A finger pull for the hot conical lid of a smoker.

- Datum: an imagined ridge line over the lid's back, where two planes that touch its cone meet. The datum point lies on this line, 39 mm up it from the level of the cone's foot. Each plane is a seat and slopes down 11.6° from the ridge.
- Fixing points: two rivets, 13.9 mm either side of the ridge. Seen from the lid's back, the right one is 4.7 mm further up the ridge than the datum point, the left one 4.7 mm further down.
- Each rivet has a 4 mm shank and a 7 mm head, and stands square to its seat.
- One gloved finger lifts the lid, which weighs about 1.5 N and is held by light friction. The finger should stay off the metal of the lid.
- Outdoors, with tar and knocks.
- 100,000 needed a year.

A single bent wire gives a finger ring and both fixings without a joint. I choose 1.7 mm stainless spring wire, grade 301, which recovers from knocks and needs no plating.

- **Ring:** 13.5 mm middle radius, so 25 mm is open for a gloved finger. Its top stands about 36 mm above the eyes, away from the hot lid.
- **Legs:** they cross below the ring, which closes it. A 2° twist keeps the crossing wires about 0.5 mm apart, so they pass without being forced.
- **Eyes:** each wraps 300° and lies flat on its sloping seat. The 5.1 mm opening clears the 4 mm shank, while the 7 mm head covers it.

The two halves are the same, turned half round, which gives the stagger of the rivets. A wire former bends it in one run.

The model, in FreeCAD:

```python
"""Pull loop. The origin is the top of its middle line, 34.4 mm from the datum point, square to the ridge; z points away from the lid, y up the ridge."""

from math import asin, copysign, cos, degrees, radians, sin, sqrt
import FreeCAD as App
import Part
from FreeCAD import Vector

LID_TOP = 203
CONE_R, APEX = 48.5, Vector(-87, 0, 285)  # an oblique cone, cut off at the spout
LOOP_WIRE, LOOP_R, EYE_R = 1.7, 13.5, 3.4
LOOP_NECK, LOOP_NECK_R, LOOP_LEG = 14.5, 5, 10
LOOP_CROSS, LOOP_TWIST = 42, 2  # the slope at which its legs cross, and the twist that lets them pass
LOOP_SPREAD = 22  # round the cone's back to each rivet


def sind(angle):
    return sin(radians(angle))


def cosd(angle):
    return cos(radians(angle))


def bent_line(start, rows):
    """The points of each line and arc of a centre line from the location start along its x. A row: straight, turn about the line, bend toward y, radius."""
    at, pieces = start, []
    for straight, turn, angle, radius in rows:
        if straight:
            ahead = at * App.Placement(Vector(straight, 0, 0), App.Rotation())
            pieces.append([place.Base for place in (at, ahead)])
        at = at * App.Placement(Vector(straight, 0, 0), App.Rotation(Vector(1, 0, 0), turn))
        if angle:
            side = copysign(radius, angle)
            places = [
                at
                * App.Placement(Vector(0, side, 0), App.Rotation(Vector(0, 0, 1), angle * part))
                * App.Placement(Vector(0, -side, 0), App.Rotation())
                for part in (0, 0.5, 1)
            ]
            pieces.append([place.Base for place in places])
            at = places[-1]
    return pieces


RIDGE_FOOT = Vector(CONE_R / cosd(LOOP_SPREAD), 0, LID_TOP)
RIDGE_WAY = (APEX - RIDGE_FOOT).normalize()
RIDGE_OUT = Vector(0, 1, 0).cross(RIDGE_WAY)
SEAT_SLOPE = degrees(asin(RIDGE_OUT.x * sind(LOOP_SPREAD) / sqrt(1 - (RIDGE_WAY.x * sind(LOOP_SPREAD)) ** 2)))
LOOP_ROWS = [
    (0, -LOOP_TWIST, 180 - LOOP_CROSS, LOOP_R),
    (LOOP_NECK, 0, LOOP_CROSS - SEAT_SLOPE, LOOP_NECK_R),
    (LOOP_LEG, 90 - LOOP_TWIST, -150, EYE_R),
    (0, 0, -150, EYE_R),
]
LOOP_HALF = bent_line(App.Placement(Vector(0, 0, 0), App.Rotation(Vector(1, 0, 0), -90)), LOOP_ROWS)


def loop_path():
    """The edges from one eye's end, over the top of the loop, to the other's."""
    other_half = [[Vector(-p.x, -p.y, p.z) for p in reversed(points)] for points in reversed(LOOP_HALF)]
    edges = []
    for points in other_half + LOOP_HALF:
        if len(points) == 2:
            edges.append(Part.LineSegment(*points).toShape())
        else:
            edges.append(Part.Arc(*points).toShape())
    return edges


path = loop_path()
diameter = LOOP_WIRE

start = path[0].FirstParameter
profile = Part.Wire(Part.Circle(path[0].valueAt(start), path[0].tangentAt(start), diameter / 2).toShape())
result = Part.Wire(path).makePipeShell([profile], True, False)
Part.show(result)
```
